This cover closes one side of an underwater crawler's track around the front wheel. It must come off to reach the belt tensioner. Positions are from the wheel's centre, forward and up.

- It lies on an aluminium guide plate with M5 threads at (43, 66), (59, 0) and (43, −66) mm.
- Behind it, a 15 mm side plate ends on a vertical line 6.05 mm behind the centre. The side plate has a notch 94.6 mm high, centred, which runs back to 96.05 mm. The tensioner's bolt head lies in the guide plate under this notch, 65 to 70 mm behind the centre.
- The belt's inner face passes 145 mm from the centre, and its edge stands 20 mm out from the guide plate.
- From the place that these positions assume, the tensioner can move the wheel and the belt's front 24 mm back, to fit the belt, and 6 mm forward, to stretch it.
- Loads: mud, stones and hosing only; no wheel load.
- Seawater; 48 needed a year, for both faces of both tracks.

Nothing but mud and stones presses on the cover, so it can be plastic. HDPE does not corrode and shrugs off scrapes. At 15 mm it is flush with the side plate and stays 5 mm inside the belt's edge.

The front is an arc of 140 mm radius, which leaves 5 mm to the belt. Drawn back by 5 mm, the wheel would bring the belt against the cover, so the covers on both faces stay off until the belt is tight again. At the back a tongue fills the side plate's notch and covers the tensioner's bolt head. Taking out three screws therefore uncovers both the wheel's axle and the bolt. A gap of 0.6 mm runs along the whole seam.

The M5 screws are countersunk, so that no head stands out to catch weed or stones. The outline is symmetrical about the wheel's centre line. One piece turned over fits the inner and outer faces of both tracks, and all are milled from sheet with one program.

CAD program (build123d, mm):

```python
"""Nose panel. The origin lies midway between the track's two wheels, on the face that meets the guide plate.
X points to the rear, Y up and Z away from the guide plate; the front wheel (the idler) has its centre at X = -327.75.
UP, LEFT and REAR below are named after the whole crawler's axes; in this part they only stand for Z, X and Y."""

from build123d import *

UP = (0, 0, 1)
LEFT = (1, 0, 0)
REAR = (0, 1, 0)
UNDER = (Align.CENTER, Align.CENTER, Align.MAX)
CLEAR = {2: 2.4, 3: 3.4, 4: 4.5, 5: 5.5, 6: 6.6, 8: 9, 10: 11}
SINK = 2.24  # ISO 10642 head, in diameters
BELT_PITCH = 57
TEETH = 17
CLEATS = 40
WHEEL_X = (CLEATS - TEETH) * BELT_PITCH / 4
PLATE_R = 140
PLATE_T = 15
SEAM_X, TONGUE_X, TONGUE_Y, SEAM_GAP, SEAM_R = -322, -232, 47, 0.6, 4.5
PANEL_SCREWS = [(-43, 66), (-59, 0), (-43, -66)]  # from the idler's centre


def place(origin, out=UP, along=None):
    """A place whose Z points out and whose X runs along."""
    return Plane(origin=tuple(origin), x_dir=along or (REAR if abs(out[0]) > 0.9 else LEFT), z_dir=out).location


def drill(points, d, depth, out=UP):
    """Holes into the piece being built, from a face that looks out."""
    with Locations(*[place(p, out) for p in points]):
        Cylinder(d / 2, depth, align=UNDER, mode=Mode.SUBTRACT)


def countersink(points, d, depth, out=UP):
    drill(points, CLEAR[d], depth, out)
    with Locations(*[place(p, out) for p in points]):
        Cone(CLEAR[d] / 2, SINK * d / 2, (SINK * d - CLEAR[d]) / 2, align=UNDER, mode=Mode.SUBTRACT)


def outline(corners):
    """A sketch through corners (x, y), rounded where they are (x, y, radius)."""
    with BuildSketch() as sketch:
        Polygon(*[c[:2] for c in corners], align=None)
        for x, y, *radius in corners:
            if radius:
                fillet(sketch.vertices().sort_by_distance((x, y, 0))[0], radius[0])
    return sketch.sketch


def nose_zone(gap):
    """What lies ahead of the seam between a side plate and its nose panel, grown by gap."""
    seam, tongue, y, far = SEAM_X + gap, TONGUE_X + gap, TONGUE_Y + gap, PLATE_R + 10
    return outline([(-WHEEL_X - far, -far), (seam, -far), (seam, -y, SEAM_R - gap), (tongue, -y, SEAM_R + gap),
                    (tongue, y, SEAM_R + gap), (seam, y, SEAM_R - gap), (seam, far), (-WHEEL_X - far, far)])


with BuildPart() as part:
    with BuildSketch():
        SlotCenterToCenter(2 * WHEEL_X, 2 * PLATE_R)
        add(nose_zone(-SEAM_GAP / 2), mode=Mode.INTERSECT)
    extrude(amount=PLATE_T)
    countersink([(x - WHEEL_X, y, PLATE_T) for x, y in PANEL_SCREWS], 5, PLATE_T)

result = part.part
```
